A robot's battery slides out at its left side. This piece closes that opening, and it is the first thing off when the battery is changed, so it must come away quickly with one ordinary key.

Datum: the outer face of the robot's side, at mid-length. Give x along the robot, height above the floor, and depth inward, in mm.

- The body's side wall ends at height 232; the cover continues it flush.
- The opening runs to x = ±112, from height 112 up to the wall. The battery tray's end stands 4 deep.
- The tray's floor has its underside at height 112, with M3 threads facing down at x ±102, 16 deep.
- In the cover's plane, the turning wheels sweep to |x| = 165.
- Keep 100 free above the floor.

It carries only knocks and its own weight. 40 a year, indoors, and hands will touch every edge.

Two screws from below are the only fixing offered, so the cover is one L-shaped sheet: a face and a flange under the tray. It is 2 mm aluminium 5052-H32, laser-cut and bent once.

The face runs from height 110 to 231.5 mm, which leaves a 0.5 mm seam under the body wall. It is 288 mm wide at the top and narrows below a rounded knee at height 180 to 244 mm at the foot. It therefore overlaps the opening at both sides, but for 2 x 4 mm at each notch beside the flange, and stays 21 mm clear of the wheels.

The flange is 220 mm long and reaches 24 mm inward, past the threads at 16 mm. Its two holes are 3.4 mm. Notches 2 mm wide beside the flange let it bend without tearing the face. Behind the face, 2 mm stays free to the tray.

The piece is small enough to tumble, which breaks all its edges before the white coating.

The part in FreeCAD (millimetres):

```python
"""Battery cover. The left skirt comes off by two screws, and the battery slides out.

The origin is on the floor under the robot's middle, with x along the robot and z up. The cover's outer face is at y = 250, and depth runs from there toward -y.
"""

import FreeCAD as App
import Part
from FreeCAD import Vector

BODY_W = 500
SHELL_T = 2
SEAM = 0.5
BAND_Z, SKIRT_Z, SKIRT_KNEE_Z = 232, 110, 180
SKIRT_TOP, SKIRT_BOTTOM = 144, 122  # half lengths
LIP = 24
DECK_SCREW_IN = 15
SKIRT_LIP, SKIRT_SCREW_X = 110, 102
CLEAR = {3: 3.4, 4: 4.5, 5: 5.5, 6: 6.6, 8: 9, 10: 11}


def block(x0, x1, y0, y1, z0, z1):
    return Part.makeBox(x1 - x0, y1 - y0, z1 - z0, Vector(x0, y0, z0))


def edges_at(shape, x, y, z):
    """The edges centred at (x, y, z) or (-x, y, z)."""
    centres = [Vector(x, y, z), Vector(-x, y, z)]
    return [e for e in shape.Edges if min((e.CenterOfMass - c).Length for c in centres) < 0.01]


SKIRT_SCREWS = [(sx * SKIRT_SCREW_X, BODY_W / 2 - DECK_SCREW_IN - 1) for sx in (1, -1)]
RELIEF = (2, 6)  # notches beside each flange (wide, deep)
SKIRT = [(SKIRT_TOP, SKIRT_KNEE_Z, 30), (SKIRT_BOTTOM, SKIRT_Z, 5)]

outer = BODY_W / 2
inner = outer - SHELL_T

# The skirt, with its corners rounded
corners = [(SKIRT_TOP, BAND_Z - SEAM), *SKIRT]
points = [Vector(p[0], inner, p[1]) for p in corners]
points += [Vector(-p[0], inner, p[1]) for p in corners[::-1]]
cover = Part.Face(Part.makePolygon(points + points[:1])).extrude(Vector(0, SHELL_T, 0))
for x, z, radius in SKIRT:
    cover = cover.makeFillet(radius, edges_at(cover, x, (inner + outer) / 2, z))

# The flange that is bent inward from the wall, between its notches
for x in (-SKIRT_LIP - RELIEF[0], SKIRT_LIP):
    cover = cover.cut(block(x, x + RELIEF[0], inner - 1, outer + 1, SKIRT_Z - 1, SKIRT_Z + RELIEF[1]))
flange = block(-SKIRT_LIP, SKIRT_LIP, outer - LIP, outer, SKIRT_Z, SKIRT_Z + SHELL_T)
cover = cover.fuse(flange).removeSplitter()
cover = cover.makeFillet(2 * SHELL_T, edges_at(cover, 0, outer, SKIRT_Z))
cover = cover.makeFillet(SHELL_T, edges_at(cover, 0, inner, SKIRT_Z + SHELL_T))

# Screw holes
for x, y in SKIRT_SCREWS:
    cover = cover.cut(Part.makeCylinder(CLEAR[3] / 2, SHELL_T + 2, Vector(x, y, SKIRT_Z - 1)))

result = cover
Part.show(result)
```
